A servo measures its output angle with a magnet that turns over a sensor chip. This part fixes the magnet to the steel output shaft. Distances run down from the shaft's end.
- Shaft: a central hole 3.0 mm across and 3.3 mm deep.
- Magnet: 4 mm across, 2 mm thick, magnetised across its diameter, on the shaft's axis.
- Sensor board: its top is 6.3 mm below the shaft's end, and the magnet's free face must be 2 to 3.5 mm above it.
- The shaft is lowered through a bearing of 5 mm bore with this part and the magnet already on it.
- The steel shaft must not draw off the magnet's field.
- No load but its own mass and the car's vibration. 1,500 a year.

Steel would short the magnet's field, so the holder is brass, which also turns quickly and cleanly. It is round throughout, so turning makes the whole part and keeps stem and seat on one axis.

The head is 4.8 mm across, to pass the 5 mm bearing. The magnet's seat is 4.05 mm, which leaves a rim of about 0.37 mm: enough to centre a magnet that carries no load.

The head is 3.3 mm high and the seat 1.7 mm deep. That puts 1.6 mm of brass between magnet and shaft, and the magnet stands 0.3 mm proud. Its free face is then 3.6 mm below the shaft's end and 2.7 mm above the board, near the middle of the range.

The stem is 2.95 mm across and 3 mm long. Both joints have 0.05 mm on the diameter for adhesive. A chamfer leads the stem in.

The part in CadQuery (millimetres):

```python
"""Magnet holder. Brass, to keep the field out of the steel shaft; z = 0 is the shaft's end"""

import cadquery as cq

EDGE_BREAK = 0.3
HOLDER_STEM, HOLDER_STEM_LONG, HOLDER_D, HOLDER_HIGH = 3, 3, 4.8, 3.3  # it passes through the lower bearing
MAGNET_D = 4
MAGNET_SEAT = 1.7
GLUE_GAP = 0.05

holder = (
    cq.Workplane("XY")
    .circle((HOLDER_STEM - GLUE_GAP) / 2)
    .extrude(HOLDER_STEM_LONG)
    .faces(">Z")
    .edges()
    .chamfer(EDGE_BREAK)
)
holder = holder.union(cq.Workplane("XY").circle(HOLDER_D / 2).extrude(-HOLDER_HIGH))
holder = holder.cut(
    cq.Workplane("XY", origin=(0, 0, -HOLDER_HIGH))
    .circle((MAGNET_D + GLUE_GAP) / 2)
    .extrude(MAGNET_SEAT)
)

result = holder
```
